We need the base that keeps a small desktop robot arm upright. Take the desk as datum and the arm's vertical axis as centre. Four M3 studs, 5 mm long, screw in from above on a 100 mm circle at 90° spacing. They carry a round circuit board whose underside is 6 mm above the stud seats; a tab, 60 mm wide and centred over one stud, runs out to 71 mm from centre, so nothing under the tab may reach the board.

The arm with its load weighs 2.0 N, centred 163 mm from the axis. Another 0.26 kg sits on the axis. Jerking the level arm up puts 0.45 N m on the foot's edge, and it must not tip. Stay within a 180 mm circle and 40 mm height. Some schools will screw it to the desk. Indoor use; 4,000 a year, and one metal tool is available.

Tipping decides both width and weight. At 75 mm radius and about 0.44 kg, the foot and the 0.26 kg above it resist with 0.70 × 9.81 × 0.075 = 0.515 N m, against 0.45.

A die casting in A380 gives that weight with the seats and lugs formed in one shot. The drum is 60 mm in radius at the desk, with a wall and floor of about 4.5 mm, heavy on purpose. Forty fins carry the standing edge out to 75 mm with less metal than a solid skirt. Underneath, twelve ribs and a ring stiffen the floor and leave open, drafted pockets.

Bosses under the floor give each M3 stud 9.5 mm of possible thread. A web, 6 mm wide at the floor, joins each boss to the drum's wall over the boss's full 5 mm. Without it, the gap between them is only 0.7 mm at the boss's root and 1.3 mm at its tip, and a blade of die steel that thin and 5 mm tall does not last. The rim stands 4 mm above the seats, 2 mm below the board's tab. Four lugs have 4 mm holes for desk screws; the tab covers one, so drive that first. Four more lugs carry blind bosses.

The model, in FreeCAD:

```python
"""Foot."""

import math

import FreeCAD as App
import Part
from FreeCAD import Vector

FOOT_R, FOOT_HEIGHT, FOOT_FLOOR_Z = 75, 30, 26
DRUM_R, DRUM_DRAFT, RIM_INNER_R = 60, 3.5, 56
DRUM_WALL, FLOOR_T, CORE_DRAFT = 4.5, 4.5, 3
FINS, FIN_T, FIN_DRAFT, FIN_ROOT_R = 40, 3.4, 1.4, 0.8
FIN_KNEE_R, FIN_LEDGE_Z, FIN_LEDGE = 62.5, 14, (68, 72.5)
LUGS, LUG_HEIGHT, LUG_R, LUG_HOLE_D = 8, 6, 67, 4
LUG_BOSS_D, LUG_BOSS_Z, LUG_BOSS_HOLE_D = 6.2, 15, 3
LUG_WEB, LUG_WEB_Z = 4.8, 12.5
FOOT_RIBS, FOOT_RIB_T, FOOT_RIB_DRAFT, FOOT_RING_R = 12, 4, 2.2, 20
FOOT_RECESS, POCKET_R = 2, 1.5
FOOT_BOSS_D, FOOT_BOSS_DEPTH, FOOT_BOSS_WEB = 7, 5, 6
COLUMN_R = 50
UP = Vector(0, 0, 1)


def around(shape, count, start=0):
    """Copies of the shape, evenly turned about the Z axis."""
    return [shape.rotated(Vector(), UP, start + 360 * k / count) for k in range(count)]


def peg(d, height, draft, x=0, z=0, down=False):
    """A drafted round boss or core pin, d across at its root."""
    tip = d / 2 - height * math.tan(math.radians(draft))
    if down:
        return Part.makeCone(tip, d / 2, height, Vector(x, 0, z - height))
    return Part.makeCone(d / 2, tip, height, Vector(x, 0, z))


def block(points, height, draft, z=0):
    """A drafted block on a counterclockwise outline at z; a negative height goes down."""
    inset = abs(height) * math.tan(math.radians(draft))
    root = [Vector(x, y, z) for x, y in points]
    tip = []
    for i, p in enumerate(root):
        a = (p - root[i - 1]).normalize()
        b = (root[(i + 1) % len(root)] - p).normalize()
        tip.append(p + UP.cross(a + b) * (inset / (1 + a.dot(b))) + Vector(0, 0, height))
    outlines = [root, tip]
    outlines += [[root[i - 1], root[i], tip[i], tip[i - 1]] for i in range(len(root))]
    faces = [Part.Face(Part.makePolygon(o + o[:1])) for o in outlines]
    return Part.makeSolid(Part.makeShell(faces))


def rectangle(x0, x1, width):
    return [(x0, -width / 2), (x1, -width / 2), (x1, width / 2), (x0, width / 2)]


def make_fin():
    root = DRUM_R - DRUM_WALL + 1
    profile = [(root, 0), (FOOT_R, 0), (FIN_LEDGE[1], FIN_LEDGE_Z), (FIN_LEDGE[0], FIN_LEDGE_Z), (FIN_KNEE_R, FOOT_FLOOR_Z), (root, FOOT_FLOOR_Z), (root, 0)]
    outline = Part.makePolygon([Vector(x, -FIN_T, z) for x, z in profile])
    fin = Part.Face(outline).extrude(Vector(0, 2 * FIN_T, 0))
    corners = [e for e in fin.Edges if e.BoundBox.YLength > FIN_T and e.CenterOfMass.x > root + 1 and e.CenterOfMass.z > 1]
    fin = fin.makeFillet(1.2, corners)
    fin = fin.common(block(rectangle(-2 * FOOT_R, 2 * FOOT_R, FIN_T), FOOT_HEIGHT, FIN_DRAFT)).Solids[0]
    flanks = [f for f in fin.Faces if abs(f.normalAt(0, 0).y) > 0.9]
    return fin.makeFillet(0.6, [e for f in flanks for e in f.Edges if e.CenterOfMass.z > 1 and e.CenterOfMass.x > root + 1])


def foot_pocket():
    """One of the pockets under the foot's floor."""
    height = FOOT_FLOOR_Z - FLOOR_T
    outer = peg(2 * (DRUM_R - DRUM_WALL - 0.5), height, FOOT_RIB_DRAFT)
    inner = peg(2 * (FOOT_RING_R + FOOT_RIB_T / 4), height, -FOOT_RIB_DRAFT)
    ring = outer.cut(inner).rotated(Vector(), UP, 180)  # keeps the cones' seams out of the pocket
    half_angle = math.radians(180 / FOOT_RIBS)
    apex = (FOOT_RIB_T - 1.5) / 2 / math.sin(half_angle)
    side = (FOOT_R - apex) * math.tan(half_angle)
    sector = block([(apex, 0), (FOOT_R, -side), (FOOT_R, side)], height, FOOT_RIB_DRAFT)
    pocket = ring.common(sector).Solids[0]
    return pocket.makeFillet(POCKET_R, [e for e in pocket.Edges if e.CenterOfMass.z > 1])


def is_fin_root(edge):
    x, y, z = edge.CenterOfMass
    on_drum = abs(math.hypot(x, y) - DRUM_R + z * math.tan(math.radians(DRUM_DRAFT))) < 0.08
    return on_drum and edge.Length > FOOT_HEIGHT / 2 and not isinstance(edge.Curve, (Part.Circle, Part.Line))


def make_foot(tapped=True):
    """Finned die casting, hollow underneath, with a tapped boss for each column."""
    under = FOOT_FLOOR_Z - FLOOR_T
    inner = DRUM_R - DRUM_WALL
    half_step = 180 / FINS
    fin, pocket = make_fin(), foot_pocket()
    foot = peg(2 * DRUM_R, FOOT_HEIGHT, DRUM_DRAFT)
    foot = foot.cut(peg(2 * RIM_INNER_R, FOOT_HEIGHT - FOOT_FLOOR_Z, 2 * CORE_DRAFT, z=FOOT_HEIGHT, down=True))
    rings = [e for e in foot.Edges if isinstance(e.Curve, Part.Circle) and e.CenterOfMass.z > FOOT_FLOOR_Z - 1]
    foot = foot.makeFillet(0.8, [e for e in rings if e.Curve.Radius < RIM_INNER_R + 1])

    # Hollow underneath: a shallow recess, a middle pocket, and a ring of pockets with ribs between them
    foot = foot.cut(peg(2 * inner, FOOT_RECESS, CORE_DRAFT))
    middle = peg(2 * FOOT_RING_R - FOOT_RIB_T / 2, under, CORE_DRAFT)
    middle = middle.makeFillet(POCKET_R, [e for e in middle.Edges if e.BoundBox.ZMin > under - 1])
    foot = foot.cut(middle)
    foot = foot.cut(around(pocket, FOOT_RIBS))
    boss = peg(FOOT_BOSS_D, FOOT_BOSS_DEPTH, 2 * CORE_DRAFT - 1, COLUMN_R, under, down=True)
    # webs join each boss to the drum's wall, so that no thin blade of die steel stands between them
    web = block(rectangle(COLUMN_R, inner, FOOT_BOSS_WEB), -FOOT_BOSS_DEPTH, 2 * CORE_DRAFT - 1, under)
    foot = foot.fuse(around(boss, 4) + around(web, 4)).removeSplitter()
    if tapped:
        foot = foot.cut(around(Part.makeCylinder(1.5, FOOT_HEIGHT, Vector(COLUMN_R, 0, 0)), 4))  # M3, through

    foot = foot.fuse(around(fin, FINS, half_step)).removeSplitter()

    # Lugs: a floor between two fins; every other one carries a boss.
    reach = FOOT_R - 1
    slope = math.tan(math.radians(half_step))
    lug = block([(r, side * r * slope) for r, side in ((inner + 2, -1), (reach, -1), (reach, 1), (inner + 2, 1))], LUG_HEIGHT, 2 * CORE_DRAFT)
    foot = foot.fuse(around(lug, LUGS)).removeSplitter()
    boss = peg(LUG_BOSS_D, LUG_BOSS_Z - LUG_HEIGHT, 2, LUG_R, LUG_HEIGHT)
    # webs tie each boss to its fins
    web = block(rectangle(LUG_R - LUG_WEB / 2, LUG_R + LUG_WEB / 2, 2 * LUG_R * slope), LUG_WEB_Z - LUG_HEIGHT, 2, LUG_HEIGHT)
    foot = foot.fuse(around(boss, LUGS // 2, 360 / LUGS) + around(web, LUGS // 2, 360 / LUGS)).removeSplitter()
    boss_hole = peg(LUG_BOSS_HOLE_D + 0.4, LUG_BOSS_Z - LUG_HEIGHT, CORE_DRAFT, LUG_R, LUG_BOSS_Z, down=True)
    lug_hole = peg(LUG_HOLE_D + 0.8, LUG_HEIGHT, CORE_DRAFT + 1, LUG_R, LUG_HEIGHT, down=True)
    foot = foot.cut(around(boss_hole, LUGS // 2, 360 / LUGS) + around(lug_hole, LUGS // 2)).Solids[0]
    return foot.makeFillet(FIN_ROOT_R, [e for e in foot.Edges if is_fin_root(e)])


result = make_foot()
Part.show(result)
```
